This piece holds a small servo motor off a mounting plate, in line with a shaft that comes through the plate. All distances are from the plate's face.

The shaft is the core of a hollow one, which turns on its own and carries a belt pulley, 36 mm across, up to 23 mm out. Beyond the pulley the core shaft carries a 25 mm coupling, whose motor end has its bore from 43 to 55 mm. The belt, 35 mm over both runs, leaves to one side. Set screws in pulley and coupling must be reached with a key after assembly.

The motor weighs 1.8 kg. It has a 60 mm square flange, a 50 mm register 3 mm long, a shaft that reaches 30 mm, and four M5 holes on a 70 mm circle. The plate has four M5 threads in line with them, and two 4 mm pins that stand 5 mm proud, 25 mm above and below the shaft. Peak torque is 3.9 N m. The spot is dry and closed. Quantity: 400 a year.

The motor's shaft must enter the coupling's bore, which begins at 43 mm, without touching its bottom. With 30 mm of shaft the stand has to be a little over 73 mm high; I make it 74.

I mill it from 6061 bar, 60 mm square like the flange. A gap 39 mm wide runs right through from side to side, under an 8 mm deck. It leaves 1.5 mm beside the pulley's rim, lets the belt out and admits the key from either side. Two legs of 10.5 mm remain, wide enough for the pins and screws.

The screws pass through motor flange and legs straight into the plate, so the stand needs no threads. The deck has a 50 H7 register, 4 mm deep, and a 38 mm hole for the coupling. Two reamed holes of 4.06 mm slip over the plate's pins and centre the motor on the shaft.

The model, in CadQuery:

```python
"""J6 motor stand."""

import math
import cadquery as cq

LEAD = 0.5  # lead-in chamfer
SMALL_DOWEL, DOWEL_PLAY = (4, 10), 0.06
CLEARANCE = {3: 3.4, 4: 4.5, 5: 5.5, 6: 6.6, 8: 9, 10: 11, 16: 18}
POINT = math.tan(math.radians(20)) / 2  # length of a 140 degree drill point for each mm of diameter

# the wrist servo's mounting face
SIDE, SPIGOT, CIRCLE, SCREW = 60, 50, 70, 5
PILOT = 3

J6_STAND = 74
STAND_DOWELS = [(0, -25), (0, 25)]  # they centre the J6 motor on the core shaft
STAND_GAP, STAND_DECK = 39, 8


def stand_bore(high):
    """The stepped seat for the servo's spigot, each step with its lead-in."""
    spigot, opening = SPIGOT / 2, (STAND_GAP - 1) / 2
    step = PILOT + 1
    return (
        cq.Workplane("XZ", origin=(0, 0, high))
        .polyline([
            (0, 0),
            (spigot + LEAD, 0),
            (spigot, -LEAD),
            (spigot, -step),
            (opening + LEAD, -step),
            (opening, -step - LEAD),
            (opening, -STAND_DECK),
            (0, -STAND_DECK),
        ])
        .close()
        .revolve(360, (0, 0), (0, 1))
    )


def dowel_hole():
    """A reamed slip hole, upward from z = 0."""
    d = SMALL_DOWEL[0] + DOWEL_PLAY
    depth = SMALL_DOWEL[1] / 2 + 0.5
    spare = 1  # how much deeper the drill goes than the reamer
    core = round(d - 0.2, 1)
    return (
        cq.Workplane("XZ")
        .polyline([
            (0, 0),
            (d / 2 + 0.3, 0),
            (d / 2, 0.3),
            (d / 2, depth),
            (core / 2, depth),
            (core / 2, depth + spare),
            (0, depth + spare + POINT * core),
        ])
        .close()
        .revolve(360, (0, 0), (0, 1))
    )


stand = (
    cq.Workplane("XY")
    .box(SIDE, SIDE, J6_STAND, centered=(True, True, False))
    .edges("|Z")
    .fillet(2)
)

# Leaves two legs; the belt and the key for the set screws pass between them.
stand = stand.cut(
    cq.Workplane("XY").box(2 * SIDE, STAND_GAP, J6_STAND - STAND_DECK, centered=(True, True, False))
)
stand = stand.cut(stand_bore(J6_STAND))

stand = stand.cut(
    cq.Workplane("XY")
    .polarArray(CIRCLE / 2, 45, 360, 4)
    .circle(CLEARANCE[SCREW] / 2)
    .extrude(J6_STAND)
)
for x, y in STAND_DOWELS:
    stand = stand.cut(dowel_hole().translate((x, y, 0)))

result = stand
```
